This panel closes one face of a small asteroid rover's eight-sided body. Positions are (x, y) in mm from the middle of the frame's lower edge.

- Frame face: 61.5 wide, 143 high, with rails behind it at y 0–6, 54–58 and 137–143. Beads of peelable silicone on the rails hold the panel and seal its seams.
- An 18 mm lens barrel comes through at (0, 102), with a foam ring round it that closes the gap from behind. Two 3 mm lamps shine out at (±19.5, 102), each through an 8 mm glass bonded behind its hole.
- Solar cells cover the outside up to y 76.2 and again from 116.5 to 137.9. They must be wired in strings, each with its own diode.
- Wires run across at y 78.3 and upward beyond x ±24.5.
- The body's 2.3 litres of air escape here during ascent, through a mesh that is 30% open. Volume over open area: 50 m at most.
- A launch device presses with 25 N in all at (±28.3, 58) and (0, 140.5).
- Two a year.

The cells need wiring and diodes, so I make the panel itself a circuit board, 0.8 mm FR4. It measures 61.1 × 142.6 mm, which leaves about 0.2 mm at every edge. The 25 N lands on the frame's rails or at their edge, so the thin board doesn't have to carry it across a gap.

The lens hole is 18.4 mm, 0.2 mm clear all round. The lamp holes are 6 mm, twice the lamp, to let the beam spread.

Venting sets the rest. 2.3 litres over 50 m asks for 46 mm² open, or 153 mm² of holes behind a 30% mesh. The free band between the cross wire and the lens is only 14 mm high. One row of five 8 mm holes at y 85 fits it and gives 251 mm², 75 mm² open, so the ratio is 31 m. At 9.5 mm pitch the webs are 1.5 mm and the row stays inside x ±23, clear of the side wires.

The model, in CadQuery:

```python
"""Rear panel."""

import cadquery as cq

Z_BOTTOM = 15
Z_TOP = 160
SIDE_T, END_T, SIDE_W, SIDE_PLAY = 0.8, 1.0, 61.1, 0.2
Z_FOOT, Z_HEAD = Z_BOTTOM + END_T, Z_TOP - END_T
SIDE_H = Z_HEAD - Z_FOOT
LENS_Y, LENS_D, LAMP_X, LAMP_WINDOW = 102, 18, 19.5, 6
SCREEN_Y = 85
SCREEN_HOLES = 5
SCREEN_HOLE = 8
SCREEN_PITCH = 9.5

panel = (
    cq.Workplane("XY")
    .moveTo(0, SIDE_H / 2)
    .rect(SIDE_W, SIDE_H - 2 * SIDE_PLAY)
    .moveTo(0, LENS_Y)
    .circle(LENS_D / 2 + 0.2)
    .pushPoints([(-LAMP_X, LENS_Y), (LAMP_X, LENS_Y)])
    .circle(LAMP_WINDOW / 2)
    .center(0, SCREEN_Y)
    .rarray(SCREEN_PITCH, 1, SCREEN_HOLES, 1)
    .circle(SCREEN_HOLE / 2)
    .extrude(SIDE_T)
)

result = panel
```
